Two bolts hold the hand of a prosthetic arm to its forearm, one on each side of the wrist. Each bolt head lies in an oblong pocket that needs a neat closure, which volunteers can remove to reach the bolt.

- Pocket: 15.5 × 27 mm, corner radius 4.5 mm, 5.7 mm deep from the surrounding face.
- Each long wall is undercut by 0.8 mm, from the floor up to 2.2 mm, over the middle 16.8 mm.
- One short end has a notch 4 mm wide for a blade.
- Bolt head: Ø9.5 × 2.75 mm, standing on the floor. Its centre is 1.5 mm off the pocket's centre both across and along; the offset along is reversed on the other side of the wrist.
- No load except knocks and sleeves brushing past; rain and sweat.
- 700 a year, preferably one part for both sides.

Nothing loads the cap along its axis, so a snap fit is enough. I print it in PLA with the outer face up, so that the two spring arms bend along their layers.

Each arm is 11 mm long and 1.1 mm thick, with a barb that stands out 0.65 mm. Passing the pocket's wall bends it by 0.5 mm where the barb begins, 8.5 mm from the root. The strain is 1.5 × 1.1 × 0.5 / 8.5² = 1.1 %, which PLA bears for an occasional removal. The barbs slope both ways, so a firm pull frees the cap. A blade in the notch can't give that pull: the cap's short ends stand plain and upright down to the pocket's floor, with no edge to get under. So the cap has a 2.5 mm hole right through one solid end, on its long centre line and 11 mm from the middle, and a 3 mm wood screw turned in there draws it out. The hole keeps 0.95 mm of plastic toward the hollow inside and 1.1 mm toward the end, and the screw passes clear of the bolt's head on either side of the wrist.

The room for the bolt head is a slot, 10 mm wide and 3 mm longer than that. It covers both positions of the head, and one cap fits either side.

The cap is 5.4 mm thick and sits 0.3 mm below the rim. A shallow dish of 0.8 mm finishes the face and leaves 1.6 mm over the bolt.

CAD program (CadQuery, mm):

```python
"""Wrist cap. The dished face of a wrist boss, snapped in over the bolt's head."""

import cadquery as cq

PLAY, SLIP = 0.4, 0.15
BOSS_AT = (1.5, 1.5)
CAP_SIZE, CAP_T, CAP_DISH = (15.5, 27, 4.5), 5.4, (2.5, 0.8)  # width, length, corner; the dish's rim and depth
CAP_ROOM = 3
CAP_PULL = (2.5, 11)  # diameter of the hole for a pulling screw, and its distance from the middle
CAP_ARM, CAP_ARM_END, CAP_BARB, CAP_CATCH_Z = (1.1, 11, 3.4), 8, 0.65, 2.2  # thickness, length and height of its two spring arms
M5 = 5

(width, length, corner), (rim, depth), (thick, arm, high) = CAP_SIZE, CAP_DISH, CAP_ARM
edge = width / 2 - SLIP


def dish_outline(inset):
    return cq.Sketch().rect(width - 2 * inset, length - 2 * inset).vertices().fillet(corner - inset / 2)


part = cq.Workplane("XY").rect(2 * edge, length - 2 * SLIP).extrude(CAP_T).edges("|Z").fillet(corner - SLIP)
dish = (
    cq.Workplane("XY", origin=(0, 0, CAP_T))
    .placeSketch(dish_outline(0.9), dish_outline(0.9 + rim).moved(cq.Location(cq.Vector(0, 0, -depth))))
    .loft()
)
part = part.cut(dish)

# room for the head and for both arms
head = cq.Workplane("XY").center(-BOSS_AT[0], 0).slot2D(2 * BOSS_AT[1] + 2 * M5, 2 * M5, 90).extrude(CAP_ROOM)
gap = (
    cq.Workplane("XY")
    .box(width, arm + 2 * PLAY, CAP_ROOM, centered=(True, False, False))
    .union(
        cq.Workplane("XY").box(2 * (thick + CAP_BARB), arm + 2 * PLAY, high + 0.6, centered=(True, False, False))
    )
    .translate((edge, CAP_ARM_END - arm, 0))
)
part = part.cut(head).cut(gap).cut(gap.rotate((0, 0, 0), (0, 0, 1), 180))

barb = (
    cq.Workplane("XZ", origin=(edge, CAP_ARM_END, 0))
    .polyline([(0, 0), (CAP_BARB, CAP_CATCH_Z / 2), (CAP_BARB, CAP_CATCH_Z + 0.1 - CAP_BARB), (0, CAP_CATCH_Z + 0.1)])  # ramped both ways, to let go at 8 N
    .close()
    .extrude(2.5)
)
spring = (
    cq.Workplane("XY")
    .box(thick, arm, high, centered=False)
    .translate((edge - thick, CAP_ARM_END - arm, 0))
    .union(barb)
)
part = part.union(spring).union(spring.rotate((0, 0, 0), (0, 0, 1), 180))

# a 3 mm wood screw turned in here draws the cap out
pull = cq.Workplane("XY").center(0, CAP_PULL[1]).circle(CAP_PULL[0] / 2).extrude(1.5 * CAP_T, both=True)
result = part.cut(pull)
```
